This member carries six grippers that move stator cores between two rows of pins whose seats are equally high. Measure x from its middle, y from its front edge.

It rides on miniature carriages at x = ±418, y = 23 and 69, each with four M3 threads on a 20 mm square. Gripper hangers sit at x = ±60, ±180, ±300, y = 68, each with a 5 mm dowel and two M4 screws 18 mm apart. An air manifold lies along y = 36, with 8 mm outlets 14 mm either side of each gripper and M4 screws at x = ±345. Covers screw to the front and reach x = ±443; guard posts stand at ±445. The covers' M4 screws sit 30 mm either side of each gripper, and at x = ±381 and 429. A lamp hangs below on M5 screws at x = ±135, y = 83.4. Two clamps for tubes and leads stand on top, each on one M4 screw, at x = -332 and -370, y = 76. Each gripper's sensor lead passes down 60 mm to the right of it, and the lamp's at x = -360. At the rear, M6 piston rods join at x = ±418 and stop rods at ±394.

Fittings and cores weigh 60 N, and pulling cores free adds 60 N. Sag may reach 2 mm. Sixty are built yearly.

A flat bar does this job without any milling. I take 6061-T6, 88.9 × 12.7 mm, cut to 880 mm, which ends 3 mm inside the covers.

The carriages' screws span y = 13 to 79, so 88.9 mm is a fitting stock width. The 12.7 mm thickness gives the M6 threads in the rear edge 3.35 mm of metal above and below.

The bar weighs 26 N, so 146 N acts on the 836 mm between carriages. Spread evenly, that gives 5 × 146 × 836³/(384 × 69,000 × 15,175) = 1.1 mm of sag. The seats on both rows of pins are equally high, so the sag from weight is the same at pick-up and put-down.

Every gripper place has a reamed dowel hole, and all holes are drilled in a jig, so the pitch repeats from bar to bar. Outlets pass through 10 mm holes. Seven more, at y = 10, let the sensor and lamp leads through. The front edge is tapped M4 for the covers.

CAD program (CadQuery, mm):

```python
"""Beam. z = 0 is its underside and y = 0 its front; the y places among the constants count from a line 82 in front of it."""

import cadquery as cq

SIDES = (-1, 1)
LAMP_SCREWS = (-135, 135)
PITCH, STATIONS = 120, 6
STATION_X = [(k - (STATIONS - 1) / 2) * PITCH for k in range(STATIONS)]
TABLE_Y = 100
TABLE_PINS = (PITCH / 2, 50)
LIFT_X = 418
BEAM_T = 12.7
BEAM_L = 880
BEAM_Y = 82
BEAM_W = 88.9
CARRIAGE_Y = (105, 151)
STOP_ROD_IN = 24
HOOD_W = 106
HOOD_SCREWS = (-30, 30)
SENSOR_HOLE = (PITCH / 2, BEAM_Y + 10)
BEAM_LAMP_Y = BEAM_Y + BEAM_W - 5.5
HOOD_END = BEAM_L / 2 + 3
END_HOOD_X = (STATION_X[-1] + PITCH - HOOD_W / 2 + HOOD_END) / 2
END_HOOD_SCREWS = (-24, 24)
HEAD_Y = TABLE_Y + TABLE_PINS[1]
HEAD_SCREWS = (-9, 9)
AIR_RAIL_Y, AIR_RAIL_SCREWS, AIR_RAIL_PORTS = 118, (-345, 345), (-14, 14)
BEAM_CLAMPS = [(-332, 158), (-370, 158)]
THREAD = {3: (0.5, 3.4), 4: (0.7, 4.5), 5: (0.8, 5.5), 6: (1, 6.6), 8: (1.25, 9), 10: (1.5, 11), 12: (1.75, 13.5), 16: (2, 17.5)}  # size: (pitch, clearance hole)
DOWEL = (5, 16)
DOWEL_FIT = 0.02


def tapped_blind(body, face, points, size, depth):
    """Threads at their major diameter; a blind one is drilled three pitches deeper."""
    pitch = THREAD[size][0]
    return (
        body.faces(face).workplane(origin=(0, 0, BEAM_T / 2))
        .pushPoints(points).hole(size, depth)
        .pushPoints(points).hole(size - pitch, depth + 3 * pitch)
    )


CARRIAGE_SCREWS = [(s * LIFT_X + u, y + v) for s in SIDES for y in CARRIAGE_Y for u in (-10, 10) for v in (-10, 10)]
HOOD_SCREW_X = [x + u for x in STATION_X for u in HOOD_SCREWS] + [-END_HOOD_X - END_HOOD_SCREWS[0]] + [END_HOOD_X + u for u in END_HOOD_SCREWS]

# Plate and the holes through it, placed from the line in front of the beam
beam = (
    cq.Workplane("XY")
    .box(BEAM_L, BEAM_W, BEAM_T, centered=(True, False, False))
    .faces(">Z").workplane(origin=(0, -BEAM_Y, BEAM_T))
    .pushPoints(CARRIAGE_SCREWS).hole(THREAD[3][1])
    .pushPoints([(x + u, HEAD_Y) for x in STATION_X for u in HEAD_SCREWS]).hole(THREAD[4][1])
    .pushPoints([(x + u, AIR_RAIL_Y) for x in STATION_X for u in AIR_RAIL_PORTS]).hole(10)
    .pushPoints([(x, HEAD_Y) for x in STATION_X]).hole(DOWEL[0] + DOWEL_FIT)
    .pushPoints([(x + SENSOR_HOLE[0], SENSOR_HOLE[1]) for x in [STATION_X[0] - PITCH, *STATION_X]]).hole(10)
    .pushPoints([(x, AIR_RAIL_Y) for x in AIR_RAIL_SCREWS] + BEAM_CLAMPS).hole(4)
    .pushPoints([(x, BEAM_LAMP_Y) for x in LAMP_SCREWS]).hole(5)
)

# Threads in the front and back edges
beam = tapped_blind(beam, "<Y", [(x, 0) for x in HOOD_SCREW_X], 4, 9)
beam = tapped_blind(beam, ">Y", [(s * x, 0) for s in SIDES for x in (LIFT_X, LIFT_X - STOP_ROD_IN)], 6, 14)

result = beam
```
